An encoder with a hollow shaft has to be driven from the tail of a motor shaft. Design the stub between them. Zero is the rear face of a hub on the motor's shaft, which the stub must clamp.

- Motor shaft: ends at -1.5 mm. It has an 11 mm pilot bore down to -8.5, then an M10 x 1 thread to -19.5. Tighten to 20 N m.
- Circuit-board sockets round the stub reach to 10.4 mm, and a fitter needs a grip behind them.
- A cover plate with a 25 mm hole is slid over the stub later.
- Encoder: bore 10 mm, hollow shaft 15 mm outside, from 37.1 to 71.1 mm. An M8 lock nut on a washer holds it, at 8 N m. That torque must not reach the encoder's mounting or the M10 thread.

Run-out at the encoder should stay within 0.05 mm. 6,000 a year.

The grip decides the stock. I saw the stub from 19.05 mm hexagon bar of 11SMnPb30 and turn both ends, so the spanner's flats need no milling. The hexagon runs from 0 to 25 mm, more than 14 mm past the sockets. It measures 22 mm over its corners, and passes the plate's 25 mm hole.

Its front face clamps the hub. A thread alone would centre poorly, so a 10.98 mm pilot fits the 11 mm bore behind the M10 thread. The pilot stops 1 mm short of the bore's floor, so that the hub takes the clamping.

Behind the hexagon a 14 mm neck ends in a shoulder at 37.1 mm, for the encoder. The seat is 9.98 mm and stops 3 mm inside the hollow shaft's end, so the nut pulls on the encoder and not on a step.

The tip has a broached socket for a 4 mm key, which holds the stub against the nut's 8 N m.

The model, in CadQuery:

```python
"""Stub shaft."""

import math
import cadquery as cq

CHAMFER = 0.5
POINT_ANGLE = 140
GASKET_GAP = 0.8
SLIP_FIT = 0.04
HOUSING_X, HOUSING_L = 45, 163
REAR_X, REAR_L = HOUSING_X + HOUSING_L, 67
REAR_BEARING, REAR_BEARING_X = (17, 40, 12, 24.4), REAR_X + 1  # 6203
TACHO_HUB_X = REAR_BEARING_X + REAR_BEARING[2]
TACHO_HUB_L = 38.5
SHAFT_END_X = 258
TAIL_M = 10
PILOT_D = 11
PILOT_DEPTH = 7
ADAPTER_X = REAR_X + REAR_L + GASKET_GAP
ADAPTER_L = 12
FEET_X = ADAPTER_X + ADAPTER_L
OUTER_LEG_L = 8
FLEXURE_X = FEET_X + OUTER_LEG_L
ENCODER_X = FLEXURE_X + 1.8
ENCODER_L = 32
ENCODER_BORE = 10
HOLLOW_X = ENCODER_X - 1
HOLLOW_L = ENCODER_L + 2
STUB_X, STUB_END_X, STUB_FLATS, STUB_HEXAGON_L, STUB_D, STUB_M = TACHO_HUB_X + TACHO_HUB_L, 343.5, 19.05, 25, 14, 8
STUB_TIP, STUB_KEY, STUB_KEY_DEPTH, STUB_KEY_DRILL, STUB_CONE = 18.5, 4, 4.5, (4.1, 6.5), 5.4


def tan(degrees):
    return math.tan(math.radians(degrees))


def section(*points):
    """Half section of (radius, z) points, to revolve about z."""
    return cq.Workplane("XZ").polyline(points).close()


def centre_cone(d):
    """Cutter for a 60 degree centre that is d across at the origin and runs to -z."""
    return section((0, 0), (d / 2, 0), (0, -d / 2 / tan(30))).revolve(360, (0, 0), (0, 1))


def hexagon(flats, z, length):
    """Hexagonal bar, flats across, that runs from z along the axis."""
    return cq.Workplane("XY", origin=(0, 0, z)).polygon(6, flats / math.cos(math.radians(30))).extrude(length)


def stepped(steps):
    """(radius, z) along a stepped shaft, with a chamfer on each outer corner."""
    points = []
    for k, (d, z0, z1) in enumerate(steps):
        before, after = steps[k - 1][0] if k else 0, steps[k + 1][0] if k + 1 < len(steps) else 0
        c0, c1 = min(CHAMFER, (d - before) / 4), min(CHAMFER, (d - after) / 4)
        points += [(d / 2 - c0, z0), (d / 2, z0 + c0)] if c0 > 0 else [(d / 2, z0)]
        points += [(d / 2, z1 - c1), (d / 2 - c1, z1)] if c1 > 0 else [(d / 2, z1)]
    return points


def stub_steps():
    """(diameter, from, to) of the stub shaft; its hexagon bears on the tacho hub at z = 0."""
    pilot, seat, nut = SHAFT_END_X - PILOT_DEPTH + 1 - STUB_X, HOLLOW_X - STUB_X, HOLLOW_X + HOLLOW_L - 3 - STUB_X
    return [(TAIL_M, -STUB_TIP, pilot), (PILOT_D - 0.02, pilot, 0), (math.ceil(STUB_FLATS / math.cos(math.radians(30))), 0, STUB_HEXAGON_L), (STUB_D, STUB_HEXAGON_L, seat),
            (ENCODER_BORE - 0.02, seat, nut), (STUB_M, nut, STUB_END_X - STUB_X)]


def stub_reliefs():
    """(diameter, from, to) of the thread reliefs."""
    steps = stub_steps()
    return [(TAIL_M - 1.6, steps[0][2] - 2, steps[0][2]), (STUB_M - 2, steps[-1][1], steps[-1][1] + 2.5)]


steps, (drill, drilled) = stub_steps(), STUB_KEY_DRILL
tip, end = steps[0][1], steps[-1][2]
stub = hexagon(STUB_FLATS, tip, end - tip).intersect(
    section((0, tip), *stepped(steps), (0, end)).revolve(360, (0, 0), (0, 1))
)
for d, z0, z1 in stub_reliefs():
    stub = stub.cut(section((d / 2, z0), (STUB_D, z0), (STUB_D, z1), (d / 2, z1)).revolve(360, (0, 0), (0, 1)))
stub = stub.cut(
    section((0, end), (drill / 2, end), (drill / 2, end - drilled), (0, end - drilled - drill / 2 / tan(POINT_ANGLE / 2)))
    .revolve(360, (0, 0), (0, 1))
)
stub = stub.cut(centre_cone(STUB_CONE).translate((0, 0, end)))
stub = stub.cut(hexagon(STUB_KEY + SLIP_FIT, end, -STUB_KEY_DEPTH))  # socket for the key that holds it

result = stub
```
